Carries a servo below a linear axis; 600 a year, clean room.

Datum (x, z): centre line and mounting face; depths from the axis's end face.

- **End face:** 108 wide; M5 threads at (±38, 18) and (±38, 37), M4 at (±49, 55); 10 mm suction hole at (0, 15), to be continued.
- **Ball screw:** at (0, 39). Its locknut, 2.7 to 10.7 deep, needs a 19 mm socket.
- **Motor:** 40 square, at (2.5, -40.5), passes through from behind and shifts 3.25 up or down. It hangs on a slide, 62 x 56, clamped to the outer face by M4 screws ±26.5 and ±14 from the motor's axis.
- **Belt:** runs at depth 25, 13 beyond the slide's seat; pulls 80 N.
- **Belt cover:** 91 wide from z -80 to -1, 40 wide up to 59.5; M4 at (±14.5, 54) and (±40, -74.5).
- **Tensioner:** M4 from below at z -80, x ±6, depth 6.
- **Top limit:** z 60.

Belt alignment fixes the thickness: the belt runs 25 from the axis's end face and 13 from the slide's seat, so the plate is 12 mm. It is milled from 6061-T6 plate, as 600 a year would not pay for a casting tool.

- **Outline:** a 107 wide head covers the axis's end, and a 91 wide lower part matches the belt cover. A 40 wide waist joins them. The belt bends it with 80·19/(40·12²/6) = 1.6 N/mm², so it is amply strong.
- **Window, 44 x 50:** the motor has 2 mm at each side and still 1.75 above or below at the end of its shift. The corners have a 5 mm radius for the cutter.
- **Locknut hole, 28:** it admits the 19 mm socket with the plate in place. The 10 mm suction hole continues below it.
- **Screws to the axis:** the M5 heads sit in counterbores 5.5 deep, the M4 heads in open corner pockets 4.5 deep, so none stands proud.
- **Threads for slide, cover and tensioner:** M4, blind, 8.3 deep, about two diameters.

CAD program (CadQuery, mm):

```python
"""Motor plate."""

import cadquery as cq

AXIS_Z = 39  # ball screw
SIDE_X = 54
DECK_Z = 60
PORT_X, PORT_Z, PORT_R = 49, 55, 4  # M4 threads in the axis's end face; PORT_R sizes the corner pockets
AIR_WAY_D, BELT_WAY_Z = 10, 15  # suction hole: diameter and height
END_X = SIDE_X - 0.5
END_Z = DECK_Z - 0.5
CORNER_DEPTH = 4.5
PLATE_T, BOX_X, BOX_TOP, BOX_BOTTOM, WAIST_X, WAIST_Z = 12, 45.5, -1, -80, 20, 5
PLATE_SCREWS = [(x, z) for z in (18, 37) for x in (-38, 38)]
LOCKNUT_ROOM = 28  # takes a 19 socket
MOTOR_X, MOTOR_Z, WINDOW_W, WINDOW_H = 2.5, -40.5, 44, 50
SLIDE_SLOTS = [(x, z) for z in (-14, 14) for x in (-26.5, 26.5)]
POST_IN = 5.5
GUARD_SCREWS = [(s * (x - POST_IN), z) for x, z in ((WAIST_X, END_Z - POST_IN), (BOX_X, BOX_BOTTOM + POST_IN)) for s in (-1, 1)]
TENSION_SCREW_X = 6
BOTH = (-1, 1)
PITCH = {4: 0.7}
CORE = {4: 3.3}
CLEAR = {4: 4.5, 5: 5.5}


def tapped(body, plane, at, m, depth):
    """Blind tapped holes along the plane's normal, with the deeper core drill."""
    return (
        body.copyWorkplane(plane)
        .pushPoints(at).circle(m / 2).cutBlind(depth)
        .pushPoints(at).circle(CORE[m] / 2).cutBlind(depth + 2 * PITCH[m])
    )


back = cq.Workplane("XZ", origin=(0, PLATE_T, 0))  # looks into the plate
bottom = cq.Workplane("XY", origin=(0, PLATE_T / 2, BOX_BOTTOM))

plate = (
    cq.Workplane("XZ")
    .moveTo(0, BOX_BOTTOM)
    .lineTo(BOX_X, BOX_BOTTOM)
    .lineTo(BOX_X, BOX_TOP)
    .lineTo(WAIST_X + 1.5, BOX_TOP)
    .tangentArcPoint((-1.5, 1.5))  # inside radii
    .lineTo(WAIST_X, WAIST_Z - 1.5)
    .tangentArcPoint((1.5, 1.5))
    .lineTo(49.8, WAIST_Z)
    .lineTo(END_X - 3, 7)
    .lineTo(END_X - 3, 21 - 1.5)
    .tangentArcPoint((1.5, 1.5))  # inside radius
    .lineTo(END_X - 1.4, 21)
    .tangentArcPoint((1.4, 1.4))
    .lineTo(END_X, END_Z - 5)
    .tangentArcPoint((-5, 5))
    .lineTo(0, END_Z)
    .close()
    .extrude(-PLATE_T)
    .mirror("YZ", union=True)
)

motor_window = (
    back.center(MOTOR_X, MOTOR_Z)
    .rect(WINDOW_W, WINDOW_H)
    .extrude(PLATE_T)
    .edges("|Y").fillet(5)
)
plate = plate.cut(motor_window)

for s in BOTH:
    corner_pocket = (
        cq.Workplane("XZ", origin=(s * (PORT_X + SIDE_X) / 2, PLATE_T, (PORT_Z + DECK_Z) / 2))
        .rect(SIDE_X - PORT_X + 2 * PORT_R, DECK_Z - PORT_Z + 2 * PORT_R)
        .extrude(CORNER_DEPTH)
        .edges("|Y").fillet(PORT_R)
    )
    plate = plate.cut(corner_pocket)

plate = (
    plate.copyWorkplane(cq.Workplane("XZ", origin=(0, PLATE_T, 0)))
    # corner screws
    .pushPoints([(s * PORT_X, PORT_Z) for s in BOTH]).circle(CLEAR[4] / 2).cutBlind(PLATE_T)
    # M5 screws to the axis
    .pushPoints(PLATE_SCREWS).circle(CLEAR[5] / 2).cutBlind(PLATE_T)
    .pushPoints(PLATE_SCREWS).circle(10 / 2).cutBlind(5.5)
    # room for the locknut
    .pushPoints([(0, AXIS_Z)]).circle(LOCKNUT_ROOM / 2).cutBlind(PLATE_T)
    # suction way to the belt
    .pushPoints([(0, BELT_WAY_Z)]).circle(AIR_WAY_D / 2).cutBlind(PLATE_T)
)

# slide screws
plate = tapped(plate, cq.Workplane("XZ", origin=(0, PLATE_T, 0)), [(MOTOR_X + x, MOTOR_Z + z) for x, z in SLIDE_SLOTS], 4, 8.3)
# belt cover screws
plate = tapped(plate, cq.Workplane("XZ", origin=(0, PLATE_T, 0)), GUARD_SCREWS, 4, 8.3)
# tension plate screws
plate = tapped(plate, bottom, [(s * TENSION_SCREW_X, 0) for s in BOTH], 4, 8.3)

result = plate
```
